A sliding bar steers a walking robot by shifting six leg pivots sideways together, 2 mm each way. Positions are sideways (left positive) and aft, in mm from the front servo's upright 1 mm drive pin. The pivots are 0.8 mm steel pins hanging from the bar at (-0.09, 3.64), (-1.13, 8.18), (-0.45, 14.20), (-0.22, 19.65), (0.52, 25.51) and (-0.27, 30.20). Two fixed guide posts, 2.3 mm thick with 0.71 mm between their retaining faces, stand on the centreline at 11.2 and 22.6. The rear servo's drive pin is at 41.9, and its slider lies 4.6 mm lower than the front one. The legs push each pivot fore and aft with up to 3 N, which the servos must not feel. Ten a year.

The guides leave 0.71 mm, so 0.61 mm steel sheet slides between their faces with 0.1 mm to spare. Five of the six pivots fall well inside a strip 3 mm wide; the one at -1.13 would break its edge, and sits where the strip widens.

At each guide the strip widens into wings 8.6 mm across, because the cross slot there must be 6.5 mm long: 4 mm of travel plus the post and its play. The slots are 2.5 mm wide, so the posts take the legs' thrust after 0.1 mm. The slots for the drive pins are open at the ends and leave more room than that lengthwise, so the servos only push sideways.

Two bends at 55 degrees, with 1 mm inside radius, drop the tail by 4.6 mm to the rear servo. The blank is laser-cut, drilled for the pivots while it is flat, and then bent. The pivots and the guide slots all lie on the flat ahead of the bends, so bending errors do not shift them. The holes are 0.85 mm, for silver solder.

CAD program (CadQuery, mm):

```python
"""Keel. Lies in the robot's own frame: x points left, y aft and z up, and the front servo's drive pin (its horn pin) stands at x = 0, y = -28.8. It slides sideways on its guides, and a servo's horn pin runs in the slot at each end."""

import cadquery as cq
from math import radians, tan

LEFT, RIGHT = 1, -1
SIDES = (LEFT, RIGHT)
SHEET = 0.61
WIRE = 1.0  # uprights, posts, and the ISO 2338 horn pins
SOLDER_GAP = 0.05
RUN_GAP = 0.1  # pins in drilled holes
CUT_GAP = 0.2  # what slides along a laser-cut edge
MODULE = 0.3  # the finest hob
GEAR_WHEEL = (MODULE, 26, 0)  # on the three crankshafts and on the compound pinion
IDLER = (MODULE, 12, 0.3)


def centres(a, b):
    return a[0] * ((a[1] + b[1]) / 2 + a[2] + b[2])


STATION = 2 * centres(GEAR_WHEEL, IDLER)
CRANK_Y = [-21.8 + k * STATION for k in range(3)]
SPINE_Z = 13.8
THROW = 2
CRANK_X = 4.3
CRANK_T = 2
KNUCKLE_X = CRANK_X + CRANK_T + RUN_GAP
KNUCKLE_W = (3.2, 2.4, 3.2)  # the middle posts stand inboard of the other tripod's side rod
KNUCKLE_EDGE = 1.2
POST_LEAD = 2.1  # a post stands this far ahead of its crank pin
POST_X = [KNUCKLE_X + w - KNUCKLE_EDGE for w in KNUCKLE_W]
LEGS = [(10.1, 10, 11, -13.9, 5), (10.3, 10.6, 18.8, 1.6, 6), (10.1, 8.4, 18, 15.7, 14)]
SWING = 26  # degrees, running straight
FORK_SET = {LEFT: (-3, -9, -3), RIGHT: (28, 28, 28)}  # degrees that a thigh lies aft of its fork's line; left and right forks pass 0.8 apart
HORN_Y = 2.9
HORN_Z = (-1.6, -0.6)
FRONT_SERVO_Y, FRONT_SERVO_Z = -31.7, 13
REAR_SERVO_Y, REAR_SERVO_Z = 16, 8.4
STEER = 2
KEEL_Z = FRONT_SERVO_Z + HORN_Z[1] + CUT_GAP
KEEL_W, KEEL_WING, KEEL_WING_TIP, KEEL_WING_ROOT = 3, 8.6, 2.6, 10.4  # strip; a wing's span, and its length at tip and root
KEEL_ENDS = (FRONT_SERVO_Y + HORN_Y, REAR_SERVO_Y - HORN_Y)
KEEL_STEP_Y, KEEL_STEP_ANGLE, KEEL_BEND_R = 6.4, 55, 1
KEEL_SLOT, KEEL_OVER = 0.5, 1  # an open slot's root and mouth, from its horn pin: the servos take no thrust
KEEL_PIN_D = 0.8
GUIDE_Y = (-17.6, -6.2)  # midway between keel pins
GUIDE_BOSS_D = 2.3


def keel_pin(station, side):
    """The fulcrum about which the crank's throw swings the fork through SWING."""
    lean = LEGS[station][4] - FORK_SET[side][station]
    aft_end, fore_end = (tan(radians(lean + way * SWING / 2)) for way in SIDES)
    lever = 2 * THROW / (aft_end - fore_end)
    return (side * (POST_X[station] - lever), CRANK_Y[station] - POST_LEAD - lever * (aft_end + fore_end) / 2)


KEEL_DROP = FRONT_SERVO_Z - REAR_SERVO_Z
KEEL_HOLES = [keel_pin(station, side) for station in range(3) for side in SIDES]


def keel_plan():
    """The keel from above."""
    front, rear = KEEL_ENDS
    wing = [(KEEL_W / 2, -KEEL_WING_ROOT / 2), (KEEL_WING / 2, -KEEL_WING_TIP / 2), (KEEL_WING / 2, KEEL_WING_TIP / 2), (KEEL_W / 2, KEEL_WING_ROOT / 2)]
    outline = wing + [(-x, -y) for x, y in wing]
    plan = (
        cq.Workplane("XY", origin=(0, (front + rear) / 2, 0))
        .rect(KEEL_W, rear - front + 2 * KEEL_OVER)
        .extrude(SPINE_Z)
    )
    for y in GUIDE_Y:
        plan = plan.union(cq.Workplane("XY", origin=(0, y, 0)).polyline(outline).close().extrude(SPINE_Z))

    guide_slots = (
        cq.Workplane("XY")
        .pushPoints([(0, y) for y in GUIDE_Y])
        .slot2D(2 * STEER + GUIDE_BOSS_D + CUT_GAP, GUIDE_BOSS_D + CUT_GAP)
        .extrude(SPINE_Z)
    )
    end_slots = (
        cq.Workplane("XY")
        .pushPoints([(0, front - KEEL_OVER), (0, rear + KEEL_OVER)])
        .slot2D(2 * (KEEL_OVER + KEEL_SLOT) + WIRE + CUT_GAP, WIRE + CUT_GAP, 90)
        .extrude(SPINE_Z)
    )
    pin_holes = (
        cq.Workplane("XY")
        .pushPoints(KEEL_HOLES)
        .circle((KEEL_PIN_D + SOLDER_GAP) / 2)
        .extrude(SPINE_Z)
    )
    return plan.cut(guide_slots).cut(end_slots).cut(pin_holes)


step_y, low_z = KEEL_STEP_Y + KEEL_DROP / tan(radians(KEEL_STEP_ANGLE)), KEEL_Z - KEEL_DROP
lean = SHEET * tan(radians(KEEL_STEP_ANGLE / 2))
front_y, rear_y = KEEL_ENDS[0] - KEEL_W, KEEL_ENDS[1] + KEEL_W
keel = (
    cq.Workplane("YZ", origin=(-KEEL_WING, 0, 0))
    .polyline([
        (front_y, KEEL_Z), (KEEL_STEP_Y, KEEL_Z), (step_y, low_z), (rear_y, low_z), (rear_y, low_z + SHEET),
        (step_y + lean, low_z + SHEET), (KEEL_STEP_Y + lean, KEEL_Z + SHEET), (front_y, KEEL_Z + SHEET),
    ])
    .close()
    .extrude(2 * KEEL_WING)
)
for y, z, r in (
    (KEEL_STEP_Y, KEEL_Z, KEEL_BEND_R),
    (KEEL_STEP_Y + lean, KEEL_Z + SHEET, KEEL_BEND_R + SHEET),
    (step_y, low_z, KEEL_BEND_R + SHEET),
    (step_y + lean, low_z + SHEET, KEEL_BEND_R),
):
    keel = keel.edges(cq.selectors.NearestToPointSelector((0, y, z))).fillet(r)

result = keel.intersect(keel_plan())
```
